Front half of the domed cap on a toy robot's left shoulder. The arm hangs from a barrel inside it and can be spread outward by hand from 0 to 46°, where your part and the rear half must stop it. A child may push with 0.45 N·m.

Everything is measured from the barrel's centre, on the seam. The barrel is 14.4 mm thick front to back, reaches 8.1 mm toward the trunk and up to 10.5 outward, and has a 4.65 mm bore. Its neck, 13.6 mm across, leaves downward. Behind the barrel, a rubber ring is squeezed to 1.15 mm against a tube in the rear half. That tube's mouth is 8.35 mm behind the seam, with a 4.3 mm seat 1.2 deep, and a 2 mm screw comes through it. The trunk side is flat, 11.7 mm inboard. A 7 mm square shaft passes through it on the centreline, with a 13 mm flange inside. 100,000 a year.

This half is a cover, a pivot and a stop. ABS in a two-plate mould does all three if everything points along the pull, which is front to back.

The shell is 1.5 mm thick. One boss grows from its front wall, through the barrel, and 1.2 mm into the rear tube. It is the pivot pin and the screw post together, 4.2 mm at its tip and slightly thicker toward the wall. A cross of thin ribs round it meets the barrel's front face, so the rubber ring has something to press against.

The flat inner wall has half of a 7.14 mm square notch for the shaft. The mouth is cut to the path of the neck. When the arm hangs, the neck rests on a rib about 12 mm below the pivot, which takes 450 / 12 = 38 N with its twin in the rear half. At 46° the neck meets the mouth's edge. A shallow groove outside sets off the rim.

CAD program (CadQuery, mm):

```python
"""Left cap front."""

import math
import cadquery as cq

WALL = 1.6
DRAFT = 1.0  # degrees, ribs and pockets
FINE_DRAFT = 0.6  # bosses and bores
PILOT_D, BOSS_D = 1.6, 4.2
SPIGOT = 1.2  # a boss enters its tube by SPIGOT
RING_GAP = 1.15
CAP_Z = -11.7
SQUARE = 7
CAP = [(CAP_Z, -16.3, 15.6, 13.4), (-4, -16.3, 16, 14.2), (4, -14, 14.8, 13.6), (10, -10.5, 12.2, 11.4), (14.2, -6, 7.6, 7.4), (16, -2.4, 3.2, 3)]  # out, low, high, half depth
CAP_MOUTH = [(20, -1.6), (11, -4.9), (5.5, -6.6), (0.6, -8.9), (-4.5, -12.4), (-9.4, -17.5), (-9.4, -25), (20, -25)]
BARREL_HALF = 7.2
BARREL_NECK = 13.6


def slope(degrees):
    return math.tan(math.radians(degrees))


def oblong(x0, x1, y0, y1):
    return [(x0, y0), (x1, y0), (x1, y1), (x0, y1)]


def grown(points, by):
    """A polygon with every side moved outward."""
    p = [complex(*q) for q in points]
    turn = math.copysign(1, sum((a.conjugate() * b).imag for a, b in zip(p, p[1:] + p[:1])))
    out = [-1j * turn * (b - a) / abs(b - a) for a, b in zip(p, p[1:] + p[:1])]
    moved = [q + by * (m + n) / (1 + (m.conjugate() * n).real) for q, m, n in zip(p, out[-1:] + out, out)]
    return [(q.real, q.imag) for q in moved]


def prism(points, z0, z1, draft=DRAFT):
    """A polygon, true at z0, that narrows toward z1; a negative draft widens it."""
    return (
        cq.Workplane(origin=(0, 0, z0))
        .polyline(points).close()
        .workplane(offset=z1 - z0)
        .polyline(grown(points, -abs(z1 - z0) * slope(draft))).close()
        .loft(ruled=True)
    )


def eased(points, soft):
    """A curve along a run of facets, each corner eased over about twice soft."""
    poles = [points[0]]
    for a, b, c in zip(points, points[1:], points[2:]):
        poles += [b + (a - b) * min(soft / (a - b).Length, 1 / 3), b, b + (c - b) * min(soft / (c - b).Length, 1 / 3)]
    poles.append(points[-1])

    # the points at the knots of the uniform cubic B-spline with these poles
    p = poles
    knots = [p[0], p[1] * (3 / 12) + p[2] * (7 / 12) + p[3] * (2 / 12)]
    knots += [(a + b * 4 + c) * (1 / 6) for a, b, c in zip(p[2:-4], p[3:-3], p[4:-2])]
    knots += [p[-4] * (2 / 12) + p[-3] * (7 / 12) + p[-2] * (3 / 12), p[-1]]
    return cq.Edge.makeSpline(
        knots,
        tangents=[(p[1] - p[0]) * 3, (p[-1] - p[-2]) * 3],
        parameters=[float(i) for i in range(len(knots))],
        scale=False,
    )


def hull(rows, inset=0.0, soft=9):
    """A smooth half body through rows of points, each from seam to seam. It reaches a little past the seam.
    With inset: the body that lies so far inside."""
    net = [[cq.Vector(*p) for p in row] for row in rows]
    last, wide = len(net) - 1, len(net[0]) - 1
    outward = {}
    for i in (0, last):
        n = (net[i][wide] - net[i][0]).cross(net[i][wide // 2] - net[i][0]).normalized()
        outward[i] = n * math.copysign(1, n.dot(net[i][0] - net[last - i][0]))
    facets = {(i, j): (net[i + 1][j + 1] - net[i][j]).cross(net[i][j + 1] - net[i + 1][j]).normalized() for i in range(last) for j in range(wide)}
    up = math.copysign(1, sum(n.z for n in facets.values()))

    def moved(i, j):
        normals = [facets[k] * up for k in ((i - 1, j - 1), (i - 1, j), (i, j - 1), (i, j)) if k in facets]
        if i in outward:
            normals += [outward[i]] * 2
        shift = cq.Vector(0, 0, 0)
        for _ in range(8 * bool(inset)):
            short = [n * (-inset - n.dot(shift)) for n in normals]
            shift = shift + sum(short, cq.Vector(0, 0, 0)) * (1 / len(normals))
        p = net[i][j] + shift
        return p - outward[i] * (outward[i].dot(p - net[i][0]) + inset) if i in outward else p

    body, below = [[moved(i, j) for j in range(wide + 1)] for i in range(last + 1)], -0.6 - 0.2 * abs(inset)
    for row in body:
        for j, k in ((0, 1), (wide, wide - 1)):
            row[j] = row[j] + (row[k] - row[j]) * ((below - row[j].z) / (row[k].z - row[j].z))
    curves = [eased(row, soft) for row in body]
    loft = cq.Solid.makeLoft([cq.Wire.assembleEdges([c]) for c in curves])
    skin = [f for f in loft.Faces() if f.geomType() != "PLANE"]
    ends = (curves[0], curves[-1])
    shut = [cq.Edge.makeLine(c.startPoint(), c.endPoint()) for c in ends]
    rim = [e for f in skin for e in f.Edges() if abs(e.Center().z - below) < 0.01]
    loops = [[ends[0], shut[0]], [ends[1], shut[1]], rim + shut]
    faces = skin + [cq.Face.makeFromWires(cq.Wire.assembleEdges(loop)) for loop in loops]
    return cq.Workplane(obj=cq.Solid.makeSolid(cq.Shell.makeShell(faces)))


BOSS_Z = -BARREL_HALF - RING_GAP - SPIGOT


def boss(top):
    """The screw boss, from its end across the seam up to top."""
    high = top - BOSS_Z
    return cq.Workplane(obj=cq.Solid.makeCone(BOSS_D / 2, BOSS_D / 2 + high * slope(FINE_DRAFT), high, cq.Vector(0, 0, BOSS_Z)))


def pilot(z, deep):
    """A pilot hole, with a lead-in, from the face at z."""
    d = PILOT_D + 0.06
    profile = [
        (0, z - 0.1),
        ((PILOT_D + 0.7) / 2, z - 0.1),
        (d / 2, z + 0.3),
        (d / 2 - deep * slope(FINE_DRAFT), z + deep),
        (0, z + deep),
    ]
    return cq.Workplane("XZ").polyline(profile).close().revolve(360, (0, 0, 0), (0, 1, 0))


def fins(z, x=3.4, y=0.5):
    """A rib across a boss or a wall, which keeps its neighbour in its plane."""
    return prism(oblong(-x, x, -y, y), z, 30, -FINE_DRAFT)


# Half of a shoulder cap, X out along the shoulder's axis. The connector's neck stops on a rib when the arm hangs, and on the mouth when it is spread.
arch = [(1, 0), (0.96, 0.42), (0.74, 0.82), (0.3, 1)]
rows = [
    [
        ((x + (0.012 * (x == CAP_Z) - 0.03 * (x == CAP[-1][0])) * h * z), (low + high) / 2 + s * y * (high - low) / 2, h * z)
        for s, run in ((-1, arch), (1, arch[::-1]))
        for y, z in run
    ]
    for x, low, high, h in CAP
]

room = (
    hull(rows, WALL - 0.1)
    .cut(boss(40))
    .cut(prism(oblong(CAP_Z, -BARREL_NECK / 2 - 0.03, -12.6, -11.2), -2, 20, -FINE_DRAFT))
    .cut(fins(BARREL_HALF, 5.5))
    .cut(fins(BARREL_HALF, 0.5, 5.5))
)

# a groove sets off its rim
groove = prism(oblong(CAP_Z + 2.6, CAP_Z + 3.4, -9, 25), -2, 20, -FINE_DRAFT).cut(hull(rows, 0.35))

result = (
    hull(rows)
    .cut(groove)
    .cut(room)
    .cut(prism(CAP_MOUTH, -2, 20, -2))
    .intersect(cq.Workplane().box(80, 80, 40, centered=(True, True, False)))
    .union(boss(1))
    .cut(pilot(BOSS_Z, 11))
    .cut(prism(oblong(CAP_Z - 2, CAP_Z + 3, -SQUARE / 2 - 0.07, SQUARE / 2 + 0.07), -1, SQUARE / 2 + 0.05, FINE_DRAFT))
)
```
